Beside a vacuum pump's inlet flange, an air cylinder swings on a tail pin and pushes back on it with up to 1,178 N; this part carries the pin from the flange, in plant air. Seen from above, with the pump's axis as datum and the cylinder running left to right across the front, the flange is 225 mm round, and its rim reaches from 26 mm above to 20 mm below the pin's height, where it has two M6 holes, 11 mm deep and 56 mm apart, centred 29° forward of due left. The pin's axis points to the front, 243 mm left of the datum; its 12 mm shank is 31.5 mm long behind a collar that seats 120.8 mm forward, a screw with an 18 mm washer draws it in from behind, and the cylinder is 63 mm thick, centred 154.5 mm forward. We build 300 a year, and no tool may cost more than €3,000.

The part joins a curved rim to a pin some 150 mm away, at an odd angle. Milled from solid it would be mostly chips, so it is sand-cast in A356 from a cheap pattern, with 2° of draft either side of a middle parting plane. Only the seats and holes are machined.

The foot is 76 × 36 mm and hollowed to the flange's 112.5 mm radius, so it cannot rock. The push acts about 100 mm forward of the foot's centre, which makes 118 Nm. Over 56 mm that is 2.1 kN on one screw, plus 0.5 kN of direct pull, which an M6 bears.

The arm is 25 mm high and tapers from 28 mm wide at the foot to 18 mm at the boss, as the moment falls. Beside the boss it is 1,178 N × 49 mm = 58 Nm on about 1,190 mm³, or 49 MPa; A356 yields at about 80 MPa even as cast. A sharp inside corner at the boss would lift the stress there past yield and invite tears as the casting cools, so a 4 mm radius runs all round it. The peak is then about 1.5 times the 49 MPa, or 74 MPa; with an arm only 16 mm wide it would still be about 90 MPa.

The boss is 30 mm across and 32 mm long between its seats, 0.5 mm more than the shank, so the screw pulls the collar tight.

CAD program (build123d, mm):

```python
"""Bracket."""

from build123d import *

UP = (Align.CENTER, Align.CENTER, Align.MIN)
DOWN = (Align.CENTER, Align.CENTER, Align.MAX)
CUT = Mode.SUBTRACT
FLANGE_R = 112.5
DRIVE_Y = 154.5
TAIL_X = 243
CYLINDER_R = 31.5
TAIL_SHANK_D = 12
TAIL_COLLAR = 2
TAIL_SEAT = 32
TAIL_SEAT_D = 22
FOOT_AZ, FOOT_W, FOOT_H, FOOT_BACK, FOOT_SCREW = 209, 76, 36, 124, 28
BRACKET_H, ARM_ROOT, BOSS_R, BOSS_L, DRAFT, STOCK = 25, (21, -7), 15, 33, 2, 2
BOSS_Y = DRIVE_Y - CYLINDER_R - TAIL_COLLAR - 0.2


def radial(azimuth, r, z):
    """A place whose z axis points away from the pump's axis, with y up."""
    return Rot(0, 0, azimuth) * Pos(r, 0, z) * Plane.YZ.location


def front(x, y, z):
    """A place y in front of the pump's axis whose z axis points to the front, with y up."""
    return Pos(x, -y, z) * Rot(90, 0, 0)


def turned(*points, arc=360):
    with BuildPart() as body:
        with BuildSketch(Plane.XZ):
            Polygon(*points, align=None)
        revolve(axis=Axis.Z, revolution_arc=arc)
    return body.part


def bracket_casting():
    root = [(Rot(0, 0, FOOT_AZ) * Pos(FOOT_BACK - 4, y)).position for y in ARM_ROOT]
    middle = 10 - BOSS_Y  # leaves room behind the arm for the radius at the boss
    with BuildPart() as casting:  # the origin lies on the pump's axis
        with BuildSketch():
            Polygon(*root, (-TAIL_X, middle + 9), (-TAIL_X, middle - 9), align=None)
        extrude(amount=BRACKET_H / 2, taper=DRAFT)
        fillet(casting.edges().group_by(Axis.Z)[-1].sort_by(SortBy.LENGTH)[-2:], 4)
        with BuildSketch(Plane.XY.rotated((0, 0, FOOT_AZ))):
            with Locations((FOOT_BACK + STOCK, 0)):
                RectangleRounded(25, FOOT_W, 3, align=(Align.MAX, Align.CENTER))
        extrude(amount=FOOT_H / 2, taper=DRAFT)
        fillet([edge for edge in casting.edges(Select.NEW) if edge.center().Z > 1], 3)
        with Locations(front(-TAIL_X, BOSS_Y, 0)):  # the boss's upper half
            add(turned((0, -BOSS_L - 1), (BOSS_R - 2, -BOSS_L), (BOSS_R, 2 - BOSS_L), (BOSS_R, STOCK), (0, STOCK + 1), arc=180))
        fillet([edge for edge in casting.edges(Select.NEW) if edge.center().Z > 1], 4)  # where the arm meets the boss
        mirror(about=Plane.XY)
    return casting.part


with BuildPart() as bracket:
    add(bracket_casting())
    Cylinder(FLANGE_R, FOOT_H, mode=CUT)
    with BuildSketch(Plane.XY.rotated((0, 0, FOOT_AZ))):  # seats for the screw heads
        with Locations((FOOT_BACK + 8, FOOT_SCREW + 10), (FOOT_BACK + 8, -FOOT_SCREW - 10)):
            SlotCenterToCenter(30, 16, rotation=90)
    extrude(amount=FOOT_H, both=True, mode=CUT)
    with Locations(radial(FOOT_AZ, FOOT_BACK, 0)):
        with GridLocations(2 * FOOT_SCREW, 0, 2, 1):
            Cylinder(3.3, 20, align=DOWN, mode=CUT)
    with Locations(front(-TAIL_X, BOSS_Y, 0)):
        Cylinder(BOSS_R + 1, 5, align=UP, mode=CUT)
        Hole(TAIL_SHANK_D / 2, BOSS_L + 2)
        with Locations((0, 0, -TAIL_SEAT)):
            Cylinder(TAIL_SEAT_D / 2, 5, align=DOWN, mode=CUT)

result = bracket.part
```
